- Turning column of a welding robot, carrying the shoulder joint; 300 a year. Its weight rests on a vertical axis.
- Datum: that axis at the underside; x forward, y up, z toward the arm (mm).
- Below: reducer case, 182 diameter, 10 deep, twelve M8 on 204. Above it a 177 gear turns at y 11 to 23.
- Upright motor at z −105: pilot 70, M6 on 90. Its 37 pinion ends 31 below the motor's flange, level with the gear's underside.
- Centre: 45 tube in a 45 x 62 x 8 seal, under a cap with M4 on 72.
- Shoulder axis x 160, y 139: reducer carrier 94, face at z 42, eight M8 on 69 driven from the motor side; body 110; flange 133 from z 66. Motor face z −12, pilot 95, M8 on 115.
- The arm's 36 buffer, at radius 86, stands out from the arm's face at z 83 to z 68. It stops the arm just past 85° back and 150° forward.
- The base's 44 buffer stands upright at x −172, z 0, from y −16 to 8. A lug at the turret's front meets it just past 165° each way.
- Behind: conduit bracket on a seat at y 16, two M6 at x −128, z ±19.
- Loads: 612 N m at the shoulder, 940 about the vertical axis. Both gear rooms hold grease.

The turret needs stiffness and closed grease rooms, and its weight costs no joint torque, so it is grey iron. At 300 a year it is sand cast, parted on z = 0, with cores for the gear rooms.

The pinion must sit level with the gear, which puts the motor's face at 11 + 31 = 42 mm. I bring the tube seal and the cap to the same height, so one milled plateau serves all three. From below, the 182 mm pilot bore runs 25 mm deep and clears the gear by 2 mm.

At the shoulder, a wall stands between the reducer's carrier and the motor's chamber, 16 mm thick under the screw heads. The carrier screws go through it from the motor side before the motor closes the opening. The reducer's body has 1 mm of room all round, and the near face stops at z 65, 1 mm short of the turning flange.

Two cast horns rise to z 81, so they meet the arm's buffer over 13 mm and pass 2 mm clear of the arm. A pocket lightens the neck's far side.

The part in build123d (millimetres):

```python
"""Turret."""

import math
from functools import cache
from typing import NamedTuple
from build123d import *

SHOULDER = (160, 139)  # J2: forward of J1, above the turret's underside
DRAFT = 1.5  # degrees, where a slab is given no other
STOCK = 3  # cast over the shoulder's two machined end faces
LEAD_IN = 0.5
PILOT_PLAY = 0.15  # in seats too large for the boring head, round a bought unit
GLAND_WIDTH, GLAND_DEPTH, GLAND_LEAD_IN = 1.4, 0.8, 0.3  # the first two in cords, the lead-in in mm: an O-ring is squeezed by a fifth, and fills 70% of its gland
FACE_CORD, FACE_GROOVE = 4, 6  # O-ring under the shoulder reducer's carrier, and its groove's width
CLEARANCE = {3: 3.4, 4: 4.5, 5: 5.5, 6: 6.6, 8: 9, 10: 11, 12: 14}
DOWEL_SUNK = 7
LARGE_DOWEL = 8
ZERO_HOLE = 8


def near(z, x=0, y=0):
    return Plane((x, y, z), (1, 0, 0), (0, 0, 1))


def far(z, x=0, y=0):
    return Plane((x, y, z), (1, 0, 0), (0, 0, -1))


def top(y, x=0, z=0):
    return Plane((x, y, z), (1, 0, 0), (0, 1, 0))


def under(y, x=0, z=0):
    return Plane((x, y, z), (1, 0, 0), (0, -1, 0))


def polar(radius, angle, about=(0, 0)):
    return about[0] + radius * math.cos(math.radians(angle)), about[1] + radius * math.sin(math.radians(angle))


def ring(pcd, count, start=0, about=(0, 0)):
    return [polar(pcd / 2, start + 360 * k / count, about) for k in range(count)]


def oblong(x0, x1, y0, y1, r):
    """An outline is a string drawn anticlockwise round circles (x, y, r); a negative r is a hollow."""
    return list(dict.fromkeys([(x0 + r, y0 + r, r), (x1 - r, y0 + r, r), (x1 - r, y1 - r, r), (x0 + r, y1 - r, r)]))


def string(outline, inset=0):
    """For each circle of an outline: where the string meets it, the middle of its arc, and where it leaves."""
    circles = [(x, y, r - inset) for x, y, r in outline]
    normals = [math.degrees(math.atan2(b[1] - a[1], b[0] - a[0]) - math.acos((a[2] - b[2]) / math.dist(a[:2], b[:2]))) for a, b in zip(circles, circles[1:] + circles[:1])]
    arcs = []
    for (x, y, r), meets, leaves in zip(circles, normals[-1:] + normals, normals):
        sweep = (leaves - meets) % 360 if r > 0 else -((meets - leaves) % 360)
        arcs.append([polar(r, meets + sweep * part, (x, y)) for part in (0, 0.5, 1)])
    return arcs


def wire(outline, inset=0, on=Plane.XY):
    if len(outline) == 1:
        return Wire.make_circle(outline[0][2] - inset, Plane(on.from_local_coords(outline[0][:2]), on.x_dir, on.z_dir))
    arcs = [[on.from_local_coords(p) for p in arc] for arc in string(outline, inset)]
    return Wire([edge for arc, after in zip(arcs, arcs[1:] + arcs[:1]) for edge in (Edge.make_three_point_arc(*arc), Edge.make_line(arc[2], after[0]))])


def prism(outline, height, on=Plane.XY, inset=0):
    return Solid.extrude(Face(wire(outline, inset, on)), on.z_dir * height)


def slab(outline, *levels, edge=0, back_edge=0, inset=0, draft=DRAFT):
    """A drafted block along z, widest at the first of two levels or at the middle one of three; edge rounds its last end, back_edge its first."""
    widest = levels[-2]
    solid = Solid.make_loft([wire(outline, inset + abs(z - widest) * math.tan(math.radians(draft)), near(z)) for z in levels], ruled=True)
    for radius, z in ((edge, levels[-1]), (back_edge, levels[0])):
        if radius:
            solid = solid.fillet(radius, solid.edges().filter_by_position(Axis.Z, z - 0.01, z + 0.01))
    return solid


def turned(points, on=Plane.XY):
    """A profile of (radius, height) or (radius, height, corner radius) revolved about the plane's normal."""
    section = Plane(on.origin, on.x_dir, -on.y_dir)
    face = Face(Wire.make_polygon([section.from_local_coords(p[:2]) for p in points]))
    for p in points:
        if len(p) > 2:
            face = face.fillet_2d(p[2], [face.vertices().sort_by_distance(section.from_local_coords(p[:2]))[0]])
    return Solid.revolve(face, 360, Axis(on.origin, on.z_dir))


def rod(d, low, high, on=Plane.XY, at=(0, 0)):
    return Solid.make_cylinder(d / 2, high - low, Plane(on.from_local_coords((*at, low)), on.x_dir, on.z_dir))


class Flat(NamedTuple):
    """A face milled inside an outline, with all metal up to this height over it taken off."""
    face: Plane
    outline: list
    height: float = 7

    def cutters(self):
        return [prism(self.outline, self.height, self.face)]


class Bore(NamedTuple):
    """A bore from a face, cast at the diameter cored; one that fits has a lead-in, and a gland in its mouth for an O-ring of this cord."""
    face: Plane
    d: float
    depth: float
    cored: float = 0
    fit: bool = False
    cord: float = 0

    def gland(self):
        return Bore(self.face, self.d + 2 * GLAND_WIDTH * self.cord, GLAND_DEPTH * self.cord)

    def lead(self):
        return GLAND_LEAD_IN if self.cord else LEAD_IN * self.fit

    def cutters(self):
        r, lead, sunk = self.d / 2, self.lead(), self.gland().depth
        mouth = [(r, -sunk - lead), (r + lead, -sunk)] if lead else [(r, 0)]
        gland = [(self.gland().d / 2, -sunk), (self.gland().d / 2, 0)] if self.cord else []
        return [turned([(0, -self.depth), (r, -self.depth), *mouth, *gland, (0, 0)], self.face)]


class Groove(NamedTuple):
    """A ring milled into a face."""
    face: Plane
    inner: float
    outer: float
    depth: float

    def cutters(self):
        return [rod(self.outer, -self.depth, 0, self.face) - rod(self.inner, -self.depth, 0, self.face)]


class Holes(NamedTuple):
    """Drilled, reamed or tapped holes; seat is a spot face or counterbore (diameter, height) over the face."""
    face: Plane
    at: list
    d: float
    depth: float
    kind: str = "drilled"
    seat: tuple = ()
    fine: float = 0

    def cutters(self):
        holes = [rod(self.d, -self.depth, 0, self.face, p) for p in self.at]
        return holes + [rod(self.seat[0], 0, self.seat[1], self.face, p) for p in self.at if self.seat]


def seal_groove(face, bore):
    """For an O-ring of this bore under a flat face; the ring lies against the outer wall, where the grease presses it."""
    outer = bore + 2 * FACE_CORD
    return Groove(face, outer - 2 * FACE_GROOVE, outer, GLAND_DEPTH * FACE_CORD)


def tapped(face, at, d, depth, seat=(), fine=0):
    return Holes(face, at, d, depth, "tapped", seat, fine)


def dowel_holes(face, at, dowel):
    """In a casting, where the dowels are pressed in."""
    return Holes(face, at, dowel - 0.02, DOWEL_SUNK, "reamed")


def cut(*features):
    add([cutter for feature in features for cutter in feature.cutters()], mode=Mode.SUBTRACT)


def cast(skin, *hollows):
    add(skin)
    for hollow in hollows:
        add(hollow, mode=Mode.SUBTRACT)


class Motor(NamedTuple):
    frame: float
    flange: float
    body: float  # stator and brake, with the flange
    cap: float  # encoder
    pilot: float
    pilot_height: float
    pcd: float
    screw: int
    shaft: float
    reach: float
    key: float
    draw: int = 0  # the thread in the shaft's end, DIN 332 D
    plug: float = 14  # how far the plugs' bodies reach past the middle


class Cycloidal(NamedTuple):
    od: float
    flange: float
    pcd: float
    screws: int
    body: float
    spigot: float  # the case's length inside the lower arm
    length: float  # flange's seat to the carrier's face
    carrier: float
    carrier_pcd: float
    carrier_screw: int
    carrier_screws: list
    dowel: int
    sleeve: float


MOTOR_1KW = Motor(100, 10, 92, 50, 95, 3, 115, 8, 22, 45, 6, 8, 30)
MOTOR_750W = Motor(80, 8, 92, 36, 70, 3, 90, 6, 19, 35, 6, 6)  # 80 mm servo frame: pilot 70 h7, shaft 19 h6
J2_UNIT = Cycloidal(133, 14, 121, 16, 110, 22, 38, 94, 69, 8, ring(69, 8, 22.5), LARGE_DOWEL, 36)
J1_BODY = 182
J1_BORE = 48
J1_FLANGE = (40, 64)
J1_LENGTH = 74
J1_CASE_RING = ring(204, 12, 15)
TUBE_SEAL = (45, 62, 8)
J1_MODULE = 1
J1_TEETH = (35, 175)
J1_CENTRES = J1_MODULE * sum(J1_TEETH) / 2
ARM_BUFFER = (36, 17)
J2_STOP_RADIUS = 86
STOP_HORN, HORN_RUN, HORN_TOP, OVERRUN = 10, 10, 81, 2  # a horn's half width, the degrees that it spans and its height; degrees from a range's end to the stop
J2_BACK = 85
J2_FORWARD = 150


class Horn(NamedTuple):
    """The stop of a range that ends at this angle, anticlockwise (1) or clockwise (-1)."""
    radius: float
    end: float
    way: int
    about: tuple = (0, 0)

    def angle(self, share=0.5):
        touch = 2 * math.degrees(math.asin((STOP_HORN + ARM_BUFFER[0] / 2) / 2 / self.radius))
        return self.end + self.way * (OVERRUN + touch + share * HORN_RUN)

    def middle(self):
        return polar(self.radius, self.angle(), self.about)

    def outline(self, grown=0):
        return [(*polar(self.radius, angle, self.about), STOP_HORN + grown) for angle in sorted(map(self.angle, (0, 1)))]

    def solids(self, low, high):
        """The lug between these levels, and the horn on it as cast."""
        lug = self.outline(2.5) + [(*polar(self.radius / 2, self.angle(), self.about), 22)]
        return [slab(lug, *low, high, edge=5), slab(self.outline(), 50, HORN_TOP + 2)]

    def top(self):
        return Flat(near(HORN_TOP), self.outline(4), 3)


SLING_RADIUS, J1_ZERO_ANGLE = 128, 125
J1_GEAR_WIDTH = 12
DISC_R, DISC_T, DOME_TOP, GEAR_ROOM = 141, 18, 42, 31
ARM_FACE = 80  # the shoulder reducer's flange seats on the lower arm here
TURRET_FACE, J2_PAD, J2_WALL, J2_BARREL_R = ARM_FACE - J2_UNIT.flange - 1, -12, 16, 62
J2_SEAT = ARM_FACE - J2_UNIT.length
J2_HORNS = [Horn(J2_STOP_RADIUS, 90 + J2_BACK, 1, SHOULDER), Horn(J2_STOP_RADIUS, 90 - J2_FORWARD, -1, SHOULDER)]
TURRET_SOLE = Flat(under(0), [(0, 0, DISC_R + 3)])
TURRET_PILOT = Bore(under(0), J1_BODY + PILOT_PLAY, J1_LENGTH - J1_FLANGE[1] + J1_GEAR_WIDTH + 3, cored=J1_BODY - 6, fit=True, cord=2)  # it runs on past the centre gear
TURRET_CASE_HOLES = tapped(under(0), J1_CASE_RING, 8, 14)
TURRET_PLATEAU = Flat(top(DOME_TOP), oblong(-56, 46, -50, J1_CENTRES + 54, 10))
TURRET_SEAL_BORE = Bore(top(DOME_TOP), TUBE_SEAL[1], TUBE_SEAL[2], fit=True)
TURRET_TUBE_BORE = Bore(top(DOME_TOP - TUBE_SEAL[2]), J1_BORE, 5)
J1_MOTOR_PILOT = Bore(top(DOME_TOP, 0, -J1_CENTRES), MOTOR_750W.pilot, 4, fit=True, cord=1.5)
J1_PINION_BORE = Bore(J1_MOTOR_PILOT.face.offset(-4), 40, MOTOR_750W.reach - 4 + 1.5)
J1_MOTOR_HOLES = tapped(J1_MOTOR_PILOT.face, ring(MOTOR_750W.pcd, 4, 45), 6, 10.5)
J1_GREASE = tapped(top(DOME_TOP), [(-42, -32), (-42, 26)], 10, 13, fine=1)  # inlet and vent
CAP_SCREWS = tapped(top(DOME_TOP), ring(72, 4, 45), 4, 7)
BRACKET_SEAT = Flat(top(DISC_T - 2), oblong(-155, -113, -29, 29, 6), 12)
BRACKET_SCREWS = tapped(BRACKET_SEAT.face, [(-128, -19), (-128, 19)], 6, 10)
SLING_SEAT = DISC_T - 1  # spot-faced for the collars of DIN 580 M8 eyebolts
TURRET_SLING_HOLES = tapped(under(0), [polar(SLING_RADIUS, a) for a in (-140, -59, -48, 48, 59, 140)], 8, SLING_SEAT + 4)
TURRET_SLING_SEATS = [Bore(top(SLING_SEAT + 6, x, z), 22, 6) for x, z in TURRET_SLING_HOLES.at]
TURRET_ZERO_HOLE = Holes(under(0), [polar(SLING_RADIUS, -J1_ZERO_ANGLE)], ZERO_HOLE, DISC_T + 4, "reamed")
J2_ZERO_HOLE = Holes(near(HORN_TOP), [J2_HORNS[0].middle()], ZERO_HOLE, HORN_TOP + 10, "reamed")
TURRET_NEAR = Flat(near(TURRET_FACE, *SHOULDER), [(0, 0, 70)], 14)
J2_RECESS = Bore(TURRET_NEAR.face, J2_UNIT.body + 2, TURRET_FACE - J2_SEAT - 3, cored=J2_UNIT.body - 6)
J2_CARRIER_SEAT = Bore(near(J2_SEAT + 3, *SHOULDER), J2_UNIT.carrier, 3, fit=True)
J2_SEAL_GROOVE = seal_groove(near(J2_SEAT, *SHOULDER), 84)
J2_SLEEVE_BORE = Bore(near(J2_SEAT, *SHOULDER), J2_UNIT.sleeve + 4, J2_WALL + 4)
TURRET_FAR = Flat(far(J2_PAD, *SHOULDER), oblong(-66, 66, -53, 66, 10), 30)
J2_MOTOR_PILOT = Bore(TURRET_FAR.face, MOTOR_1KW.pilot, 5, cored=MOTOR_1KW.pilot - 6, fit=True, cord=1.5)
J2_MOTOR_HOLES = tapped(TURRET_FAR.face, ring(MOTOR_1KW.pcd, 4, 45), 8, 16)
J2_CARRIER_HOLES = Holes(far(J2_SEAT - J2_WALL, *SHOULDER), J2_UNIT.carrier_screws, CLEARANCE[8], J2_WALL, seat=(15, 4))
J2_PIN_HOLE = dowel_holes(J2_SLEEVE_BORE.face, ring(J2_UNIT.carrier_pcd, 1), J2_UNIT.dowel)  # the seat centres the carrier, and one diamond pin clocks it
J2_GREASE = tapped(top(SHOULDER[1] + J2_BARREL_R, SHOULDER[0], 16), [(0, 0)], 10, 19, (16, 6), fine=1)
TURRET_NECK = [(12, 14, 139, -66, 80), (32, 34, 160, -48, 69), (56, 52, 188, -30, 64), (92, 70, 208, -14, 61), (130, 90, 216, -9, 58), (165, 118, 200, -8, 55)]  # y, x from and to, z from and to
TURRET_POCKET = [(90, 60, 10), (146, 46, 10), (156, 56, 10), (98, 78, 10)]


@cache
def turret_skin():
    x, y = SHOULDER
    with BuildPart() as skin:
        add(slab([(x, y, J2_BARREL_R + 1.8)], J2_PAD - STOCK, 0, TURRET_FACE + STOCK))
        add(slab(oblong(x - 53, x + 53, y - 53, y + 53, 15), J2_PAD - STOCK, 0, 24, edge=12))  # J2 motor's pad
        add(slab(oblong(x - 15, x + 15, y + 50, y + J2_BARREL_R + 3, 3), -3, 0, 38, edge=2))  # pad of the grease plug
        add([solid for horn in J2_HORNS for solid in horn.solids((-5, 0), TURRET_FACE - 2)])
        add(Solid.make_loft([neck_section(*row) for row in TURRET_NECK]))
        disc = turned([(0, -8), (DISC_R, -8), (DISC_R, DISC_T - 1, 3), (110, DISC_T + 4, 10), (103, DOME_TOP + 1, 12), (0, DOME_TOP + 12)], top(0))
        add(disc & slab(oblong(-200, 200, -6, DOME_TOP + 5.5, 5), -150, 0, 150, draft=1.1))
        add(slab(oblong(-49, 49, 8, DOME_TOP + 5, 10), 0, -J1_CENTRES - 43, edge=4, draft=1.1))  # J1 motor's pad
        add(slab([(153, -7, 6), (171, -5, 8), (160, 18, 16), (138, 32, 14), (124, 14, 6), (141, -2, -5.5)], -15, 0, 15, edge=3, back_edge=3))  # J1's stop lug
    return skin.part


def neck_section(y, x0, x1, z0, z1, fullness=3):
    """A rounded level section that is widest on the parting."""
    halves, middle, half = [], (x0 + x1) / 2, (x1 - x0) / 2
    for z in (z0, z1):
        turns = [math.radians(a) for a in (8, 25, 50, 75, 90, 105, 130, 155, 172)]
        rises = [math.sin(t) ** (2 / fullness) for t in turns]
        points = [(middle + (half - 0.05 * abs(z) * r) * math.copysign(abs(math.cos(t)) ** (2 / fullness), math.cos(t)), y, z * r) for t, r in zip(turns, rises)]
        halves.append(Edge.make_spline([(x1, y, 0), *points, (x0, y, 0)], [(-0.015 * abs(z), 0, 0.27 * z), (-0.015 * abs(z), 0, -0.27 * z)], parameters=list(range(11)), scale=False))
    return Wire(halves)


@cache
def turret_recess():
    return slab([(*SHOULDER, J2_RECESS.cored / 2)], TURRET_FACE + 5, J2_SEAT + 6)


@cache
def turret_rooms():
    """The J1 gear chamber, the chamber of the J2 motor's shaft, and the pocket in the neck's far side."""
    r = TURRET_PILOT.cored / 2
    bosses = [rod(16, GEAR_ROOM - 5 - DOME_TOP, 0, J1_MOTOR_HOLES.face, at) for at in J1_MOTOR_HOLES.at if at[1] < 0]  # they keep the motor's inner screws out of the grease
    return (turned([(0, -10), (r, -10), (r, GEAR_ROOM, 5), (0, GEAR_ROOM)], top(0)).cut(*bosses),
            slab([(*SHOULDER, J2_MOTOR_PILOT.cored / 2)], J2_PAD - 5, J2_SEAT - J2_WALL - 2),
            slab(TURRET_POCKET, -60, 46, edge=4))


with BuildPart() as turret:
    cast(turret_skin(), turret_recess(), *turret_rooms())
    cut(TURRET_SOLE, TURRET_PILOT, TURRET_CASE_HOLES, TURRET_SLING_HOLES, TURRET_ZERO_HOLE)
    cut(TURRET_PLATEAU, TURRET_SEAL_BORE, TURRET_TUBE_BORE, J1_MOTOR_PILOT, J1_PINION_BORE, J1_MOTOR_HOLES, J1_GREASE, CAP_SCREWS)
    cut(BRACKET_SEAT, BRACKET_SCREWS, J2_GREASE, *TURRET_SLING_SEATS)
    cut(TURRET_NEAR, J2_RECESS, J2_CARRIER_SEAT, J2_SEAL_GROOVE, J2_SLEEVE_BORE, J2_PIN_HOLE, *[horn.top() for horn in J2_HORNS], J2_ZERO_HOLE)
    cut(TURRET_FAR, J2_MOTOR_PILOT, J2_MOTOR_HOLES, J2_CARRIER_HOLES)

result = turret.part
```
